In a microscope's cross stage this plate runs 40 mm fore and aft on a fixed base and carries the rails on which the top plate, with specimens up to 1.5 kg, runs sideways; 1,000 a year. With heights from the base's underside and positions from the beam at mid-travel, the base is 6 mm high, the lower running rails fill 75.5 to 82 mm to each side at heights of 3.5 to 7.5 mm and need preload, the upper rails stand at 10.5 mm, 60 to 66.5 mm to front and rear, a rack passes above at 12 mm, and a 3 mm stop screw stands 45 mm left and 40 mm forward. The top plate's sideways stop sits on this plate's rear edge, on two M2 screws 8 mm apart at a height of 8.5 mm. The top plate's rear running rail is preloaded too, and a key must reach its screws from below, 71.3 mm to the rear. A control stalk with a 27 x 2.5 mm flange hangs 112 mm right and 43.5 mm forward, between pinions at 1 and 11.5 mm, and may be pushed with 10 N 140 mm down; objectives swing in a rounded area from 12 mm left to 47 mm right and 37 mm to front and rear.

Both rail pairs must lie square and flat in little height, so I mill all seats into one 6061 plate. Its 5 mm web runs 0.5 mm above the base and 0.5 mm below the rack.

Side walls reach down past the lower rails. The left rail lies against its wall. The right one has 0.3 mm of room, and two M2.5 set screws press it inward for the preload. The upper rails lie against 1 mm shoulders.

The objectives need 37 mm plus half the travel, 20 mm, to front and rear. The window is therefore 116 mm deep, and 74 mm wide. A 43 mm slot round the 3 mm stop screw gives the 40 mm travel.

The stalk hangs from an arm 38 mm wide and 7 mm thick. A recess takes its flange and leaves 4.5 mm above. Across this recess the section modulus is about 118 mm³, so the push gives 10 x 140/118, about 12 MPa.

The part in FreeCAD (millimetres):

```python
"""Stage middle."""

import FreeCAD as App
import Part
from FreeCAD import Vector

UP = App.Rotation()
DOWN = App.Rotation(Vector(1, 0, 0), 180)
RIGHT = App.Rotation(Vector(0, 1, 0), 90)
BACK = App.Rotation(Vector(1, 0, 0), -90)
PITCH = {2: 0.4, 2.5: 0.45, 3: 0.5, 4: 0.7}


def spots(xs, ys, zs, facing=UP):
    """Places on a grid, each with its z pointing out of the work."""
    return [App.Placement(Vector(x, y, z), facing) for x in xs for y in ys for z in zs]


def sunk(places, depth):
    return [p * App.Placement(Vector(0, 0, -depth), UP) for p in places]


def turned(angles, place):
    """Copies of a place, turned about the z axis."""
    return [App.Placement(Vector(0, 0, 0), App.Rotation(Vector(0, 0, 1), a)) * place for a in angles]


STAGE_W = 180
STAGE_D = 155
TRAVEL_Y = 40
WEB_Z = 6.5
WEB_TOP = 11.5
TOP_Z = 15
RAIL_W = 7
RAIL_H = 4.5
RAIL_ROOM = 0.3
Y_RAIL_X, Y_RAIL_Z, X_RAIL_Y, X_RAIL_Z = 75, 3, 67, TOP_Z - RAIL_H
Y_RAILS = turned((-90, 90), App.Placement(Vector(0, Y_RAIL_X, Y_RAIL_Z), UP))
X_RAILS = turned((0, 180), App.Placement(Vector(0, X_RAIL_Y, X_RAIL_Z), UP))
MATE = App.Placement(Vector(0, 0, RAIL_H), DOWN)  # from a rail to its mate
RAIL_SCREWS = spots((-54, 0, 54), [-4.3], [1.8])
Y_MOVING = [r * MATE * s for r in Y_RAILS for s in RAIL_SCREWS]
X_FIXED = [r * s for r in X_RAILS for s in RAIL_SCREWS]
Y_PRELOAD = spots([STAGE_W / 2], (-15, 62), [5.5], RIGHT)
KEY_HOLES = spots((-27, 27), [X_RAIL_Y + 4.3], [0], DOWN)  # the top plate's rear running rail is tightened from below through these
STOP_SCREWS = spots((-4, 4), [STAGE_D / 2 + 4], [8.5], BACK)
Y_STOP = Vector(-45, -40, 0)
STALK_X = 112
STALK_Y = -43.5
STALK_ARM, FLANGE_D, FLANGE_TOP, FLANGE_NECK = 15, 27, 3.5, 11  # flange
FLANGE_SCREWS = turned((60, 180, 300), App.Placement(Vector(9.8, 0, 1), DOWN))
STALK_LOCK = App.Placement(Vector(STALK_X + STALK_ARM, STALK_Y, 5.75), RIGHT)


def upright(shape):
    return [e for e in shape.Edges if e.BoundBox.ZLength > 1]


def block(x0, x1, y0, y1, z0, z1):
    corner = Vector(min(x0, x1), min(y0, y1), z0)
    return Part.makeBox(abs(x1 - x0), abs(y1 - y0), z1 - z0, corner)


def slot(length, width, z0, z1, at):
    """A round-ended slot along y."""
    r = width / 2
    s = length / 2 - r
    a, b, c, d = Vector(r, -s, z0), Vector(r, s, z0), Vector(-r, s, z0), Vector(-r, -s, z0)
    outline = Part.Wire([
        Part.LineSegment(a, b).toShape(),
        Part.Arc(b, Vector(0, s + r, z0), c).toShape(),
        Part.LineSegment(c, d).toShape(),
        Part.Arc(d, Vector(0, -s - r, z0), a).toShape(),
    ])
    return Part.Face(outline).extrude(Vector(0, 0, z1 - z0)).translated(at)


def holes(places, d, depth):
    drills = []
    for p in sunk(places, depth):
        drill = Part.makeCylinder(d / 2, depth)
        drill.Placement = p
        drills.append(drill)
    return drills


def tapped(places, d, depth):
    """Blind threads, drilled two pitches deeper."""
    return holes(places, d, depth) + holes(places, d - PITCH[d], depth + 2 * PITCH[d])


half, front, back, outer = STAGE_W / 2, -X_RAIL_Y - RAIL_W, STAGE_D / 2, Y_RAIL_X + RAIL_W
corners = [
    (-half, front),
    (half, front),
    (half, STALK_Y - 21),
    (STALK_X + STALK_ARM, STALK_Y - 21),
    (STALK_X + STALK_ARM, STALK_Y + 17),
    (half, STALK_Y + 17),
    (half, back),
    (-half, back),
]
outline = Part.makePolygon([Vector(x, y, 1) for x, y in corners + corners[:1]])
plate = Part.Face(outline).extrude(Vector(0, 0, WEB_TOP - 1))
plate = plate.makeFillet(6.5, [e for e in upright(plate) if front + 1 < e.CenterOfMass.y < 0])

cuts = [
    block(half, 140, -90, 90, 8, WEB_TOP),
    block(-outer, outer + RAIL_ROOM, -90, 90, 0, WEB_Z),
]
for s, wall in ((-1, outer), (1, outer + RAIL_ROOM)):
    cuts.append(block(s * (Y_RAIL_X - RAIL_W - 1), s * wall, -90, 90, 0, Y_RAIL_Z + RAIL_H))
    cuts.append(block(-half, half, s * (X_RAIL_Y - RAIL_W), s * 90, X_RAIL_Z, WEB_TOP))
window = block(-16, 58, -58, 58, 0, WEB_TOP)
cuts.append(window.makeFillet(16, upright(window)))
cuts.append(slot(TRAVEL_Y + 3, 3.4, 0, WEB_TOP, Y_STOP))
cuts += holes(X_FIXED + Y_MOVING, 2, 6)

stalk = Vector(STALK_X, STALK_Y, 0)
cuts.append(Part.makeCylinder(FLANGE_NECK / 2, 8, stalk))
cuts.append(Part.makeCylinder((FLANGE_D + 0.4) / 2, FLANGE_TOP, stalk))
cuts += holes([STALK_LOCK] + [App.Placement(stalk, UP) * p for p in FLANGE_SCREWS], 2.5, 11)
cuts += holes(KEY_HOLES, 4, WEB_TOP)
cuts += holes(Y_PRELOAD, 2.5, half - outer)
cuts += tapped(sunk(STOP_SCREWS, 4), 2, 5)

for tool in cuts:
    plate = plate.cut(tool)

result = plate.removeSplitter()
Part.show(result)
```
